- Cradle that supports one end of an underwater vehicle ashore, with a separate sliding foot beside it.
- Datum: hull axis, 208 mm above the floor at the lowest setting.
- Hull: painted plastic skin, 300 mm diameter. A crane lowers it in, up to 20 mm off line.
- Foot: flat against one face. Its two 10 mm bolts sit at ±176 mm across, 148 mm below the axis. It moves down 30 mm and up 3 mm.
- Two 8 mm pins through the foot, ±155 mm across and 148 mm below the axis, must hold it at 0, 15 and 30 mm.
- The foot's two heels, 56 mm wide and 12 mm high, reach under the cradle along the floor at ±146 mm.
- Optional hull bolts in 12 mm sleeves: radial, 25° each side of the keel.
- Load: 0.82 kN standing, twice that when set down hard. Wet decks; 24 a year.

HDPE is kind to paint, does not corrode and routes cleanly, so the cradle is one profile from 25 mm plate.

The seat follows the hull's 150 mm radius over the lowest part. Two horns, 28 mm wide, rise 88 mm above the axis. They stand 27 mm clear of the hull, so a vehicle lowered 20 mm off line passes between them with 7 mm to spare. It lands on the edge of the seat, which it meets at 23° to the level, and slides to the middle as long as friction stays under 0.42; wet HDPE is well below that.

The foot's bolts run in upright slots 43 mm long, for 33 mm of travel. One is 10.4 mm wide and guides; the other is 12.5 mm, so a tilted foot does not wedge. Three 8.3 mm holes a side, 15 mm apart, take the pins. Set down hard, each pin bears 820 N on 8 × 25 mm, or 4.1 MPa.

Notches 15.5 mm deep in the lower edge take the heels, with room for the 3 mm upward overrun. Pockets under the seat give access to the optional bolts.

CAD program (CadQuery, mm):

```python
"""Skid yoke."""

import cadquery as cq

AXIS_Z = 208
HULL_R = 150
FRAME_SKID_A = 155
SKID_T, YOKE_HALF, HORN_W, HORN_TOP, YOKE_BOTTOM, YOKE_TOP = 25, 205, 28, 88, -AXIS_Z, -128
YOKE_BOLT_R, YOKE_SLEEVE_D = 205, 12  # holes for the sleeved M8 bolts that only a mission which lands on the seabed takes
SKID_BOLT_Y, SKID_BOLT_Z, SKID_TRAVEL = 176, -148, 30
SKID_OVERRUN, SKID_SLOTS = 3, (10.4, 12.5)  # one slot guides and the other is free, so that a foot can tilt without wedging
SKID_PIN_Y = 155
SKID_PIN_HOLE = 8.3
SKID_STEP = 15
SKID_FILLET = 6
HEEL_Y, HEEL_L, HEEL_H, HEEL_PLAY = 146, 56, 12, 0.5  # two heels of each foot reach under its yoke, so that the skid stands at every height
BOTH = (1, -1)


def symmetric(points):
    """An outline from its right half, given from bottom to top."""
    return [*points, *((-x, y) for x, y in reversed(points))]


SKID_STEPS = SKID_TRAVEL // SKID_STEP + 1


def make_skid_yoke():
    """A cradle under the hull; its horns turn back a hull that comes down more than 27 off line.

    Drawn flat: the origin is on the hull axis, y points up, and the foot lies on the face at z = 25.
    """
    horn = YOKE_HALF - HORN_W
    half = [(YOKE_HALF, YOKE_BOTTOM), (YOKE_HALF, HORN_TOP), (horn, HORN_TOP), (horn, YOKE_TOP)]
    yoke = (
        cq.Workplane("XY")
        .polyline(symmetric(half))
        .close()
        .extrude(SKID_T)
        .edges("|Z")
        .filter(lambda e: e.Center().y < 0)
        .fillet(20)
        .cut(cq.Workplane("XY").circle(HULL_R).extrude(SKID_T))
    )

    bolt_seat = (
        cq.Workplane("XY", origin=(0, YOKE_BOLT_R + 30, 0))
        .rect(38, 60)
        .extrude(SKID_T)
        .edges("|Z")
        .fillet(SKID_FILLET)
    )
    bolt_hole = (
        cq.Workplane("XZ", origin=(0, YOKE_BOLT_R + 1, SKID_T / 2))
        .circle((YOKE_SLEEVE_D + 0.2) / 2)
        .extrude(YOKE_BOLT_R - HULL_R + 2)
    )
    heel = (
        cq.Workplane("XY")
        .rect(HEEL_L + 2 * (SKID_FILLET + HEEL_PLAY), 2 * (HEEL_H + SKID_OVERRUN + HEEL_PLAY))
        .extrude(SKID_T)
        .edges("|Z")
        .fillet(SKID_FILLET)
    )
    for s, width in zip(BOTH, SKID_SLOTS):
        yoke = (
            yoke.cut(bolt_seat.rotate((0, 0, 0), (0, 0, 1), s * FRAME_SKID_A))
            .cut(bolt_hole.rotate((0, 0, 0), (0, 0, 1), s * FRAME_SKID_A))
            .cut(heel.translate((s * HEEL_Y, YOKE_BOTTOM, 0)))
        )
        slot = (
            cq.Workplane("XY")
            .pushPoints([(s * SKID_BOLT_Y, SKID_BOLT_Z - (SKID_TRAVEL - SKID_OVERRUN) / 2)])
            .slot2D(SKID_TRAVEL + SKID_OVERRUN + 10, width, 90)
            .extrude(SKID_T)
        )
        yoke = yoke.cut(slot)

    pins = (
        cq.Workplane("XY")
        .pushPoints([(s * SKID_PIN_Y, SKID_BOLT_Z - k * SKID_STEP) for s in BOTH for k in range(SKID_STEPS)])
        .circle(SKID_PIN_HOLE / 2)
        .extrude(SKID_T)
    )
    return yoke.cut(pins)


result = make_skid_yoke()
```
